An aluminium column stands on a stainless steel base under water. This part lies between them and must keep the two metals from touching.

- Column foot, from the base's centre: a rectangle from x −15 to 15 and y −11 to 10, with a 12 mm round rib centred at each of (±11, −7).
- Two plug bodies, 7.96 mm across, pass through at (±11, −7), each into a recess 12 mm across in the base.
- The base's top has ring grooves round its centre, 1.9 mm wide and 0.15 mm deep, at a radius of 12 mm and every 2.4 mm beyond.
- Two M4 screws pass through at (0, −6) and (0, 5), and clamp with about 1 kN each. They thread into the column; an insulating shoulder washer on each keeps it from touching the base.
- The column must stay upright, so the part may not creep or squash noticeably. Air is sealed elsewhere.
- Up to 1 mm of height is free.
- Tap water up to 30 °C; 60 pieces a year.

The job is electrical separation under a steady clamp, not sealing, so a stiff film suits it better than rubber, which would let the column lean. PET film, 0.5 mm thick, is laser-cut without any tool.

The outline follows the column's foot, ribs included, so no aluminium edge overhangs bare steel. About 290 mm² bears on the base beside the recesses, screw holes and ring grooves, so two screws at 1 kN press with 2,000 / 290 = 6.9 MPa, which is little for PET.

The holes are 8.2 mm for the plugs and 4.5 mm for the screws. The plugs locate the column, and the film only has to clear them.

CAD program (CadQuery, mm):

```python
"""Foot gasket."""

import cadquery as cq

CLEAR = {3: 3.4, 4: 4.5}  # ISO 273 medium clearance holes
BASE_SCREWS = [(0, -6), (0, 5)]
GASKET_T = 0.5
COLUMN_W = 30
COLUMN_FRONT, COLUMN_REAR = -11, 10
ROD_PITCH, ROD_Y = 22, -7
ROD_AXES = [(side * ROD_PITCH / 2, ROD_Y) for side in (-1, 1)]
RIB_D = 12  # the column's ribs
PLUG_BORE_D = 8
CUT_PLAY = 0.2  # of the plugs in their laser-cut holes


def column(height):
    ribs = cq.Workplane("XY").pushPoints(ROD_AXES).circle(RIB_D / 2).extrude(height)
    return (
        cq.Workplane("XY")
        .center(0, (COLUMN_FRONT + COLUMN_REAR) / 2)
        .rect(COLUMN_W, COLUMN_REAR - COLUMN_FRONT)
        .extrude(height)
        .union(ribs)
    )


gasket = (
    column(GASKET_T)
    .faces(">Z")
    .workplane(origin=(0, 0, 0))
    .pushPoints(ROD_AXES)
    .hole(PLUG_BORE_D + CUT_PLAY)
    .pushPoints(BASE_SCREWS)
    .hole(CLEAR[4])
)

result = gasket
```
